Speed and time on this laboratory machine are set with one endless control knob, often in wet gloves. Please design the knob; we need 2,000 a year.

Datum: a plane 0.7 mm above the panel, which is the lowest the knob may reach; z points outward along the shaft. The encoder's shaft is 6 mm in diameter and ends at z 9.6. From z 2.6 to its end it has a flat that leaves 4.5 mm across. Below z 2.6 it is round. Nothing else stands within 30 mm of the axis.

Turning takes about 10 N mm, with 20 detents a turn. Users also spin it quickly with one fingertip. It must push on from the front, sit at a definite height, not wobble, and come off for service. It is wiped with 70% ethanol.

A hollow ABS moulding suits a light hand part with fine ribs. It is 42 mm wide at the foot, 40 at the top and 15 high, with a side wall and a top of about 2.5 mm. Thirty-six shallow grooves, about 0.5 mm deep, give wet gloves a hold. A dimple 1.2 mm deep, 11 mm off centre, takes the fingertip for fast turning and leaves 1.3 mm of plastic below it.

The inner boss is 8.6 mm across, with a D-shaped bore 5.96 wide and 4.46 over the flat, slightly tighter than the shaft. A slit 1.2 mm wide and 6 mm deep lets it open. A bought split spring ring round the boss closes it again, so the grip doesn't depend on the plastic alone and the knob can still be pulled off.

The boss ends at z 2.6 and lands on the step where the flat begins, which sets the height.

The model, in CadQuery:

```python
"""Knob."""

import cadquery as cq

FIELD_H = 4.5
DOME_H = 0.3
KNOB_D = 41
KNOB_H = 15
KNOB_RIBS = 36
KEY_H = 11
KEY_GAP = 0.2
ENCODER_H, ENCODER_FLAT, KNOB_BOSS_R = 21.5, 7, 4.3
W_BOARD = FIELD_H + DOME_H - KEY_GAP - KEY_H
W_KNOB = FIELD_H + 1
KNOB_SEAT = W_BOARD + ENCODER_H - ENCODER_FLAT - W_KNOB  # the knob's boss stops on the end of the shaft's flat

r, skin = KNOB_D / 2, 2.5
deep = KNOB_H - skin - KNOB_SEAT
knob = (
    cq.Workplane("XZ")
    .polyline(
        [
            (0, KNOB_SEAT),
            (KNOB_BOSS_R, KNOB_SEAT),
            (KNOB_BOSS_R + 0.1, KNOB_H - skin),
            (r - 3, KNOB_H - skin),
            (r - 2, 0),
            (r + 0.5, 0),
            (r - 0.5, KNOB_H),
            (0, KNOB_H),
        ]
    )
    .close()
    .revolve(360, (0, 0, 0), (0, 1, 0))
)
knob = knob.faces(">Z").edges().chamfer(1.2)
knob = knob.faces("|Z").faces(">Z[-2]").edges(cq.selectors.RadiusNthSelector(-1)).fillet(skin / 2)
knob = knob.faces("|Z").faces(">Z[-2]").edges(cq.selectors.RadiusNthSelector(0)).fillet(0.7)

rib = cq.Workplane("XY").circle(0.9).extrude(KNOB_H).rotate((0, 0, 0), (0, 1, 0), -3.8).translate((0, 0, 2))
ribs = cq.Workplane("XY").polarArray(r + 0.8, 0, 360, KNOB_RIBS).eachpoint(lambda loc: rib.val().moved(loc))
knob = knob.cut(ribs)

# 6 mm encoder shaft with a flat, 4.5 across
bore = cq.Sketch().circle(2.98).push([(0, 4.48)]).rect(6, 6, mode="s").reset()
knob = knob.cut(cq.Workplane("XY", origin=(0, 0, KNOB_SEAT)).placeSketch(bore).extrude(ENCODER_FLAT))
knob = knob.cut(
    cq.Workplane("XY", origin=(0, 0, KNOB_SEAT + ENCODER_FLAT))
    .placeSketch(bore)
    .extrude(deep - ENCODER_FLAT, taper=1)
)

# slit, so that the spring ring closes the boss on the shaft
knob = knob.cut(
    cq.Workplane("XY", origin=(0, 0, KNOB_SEAT))
    .rect(3 * KNOB_BOSS_R, 1.2)
    .extrude(ENCODER_FLAT - 1, taper=1)
)
knob = knob.cut(cq.Workplane("XY").sphere(15.2).translate((0, 11, KNOB_H + 14)))  # finger dimple

result = knob
```
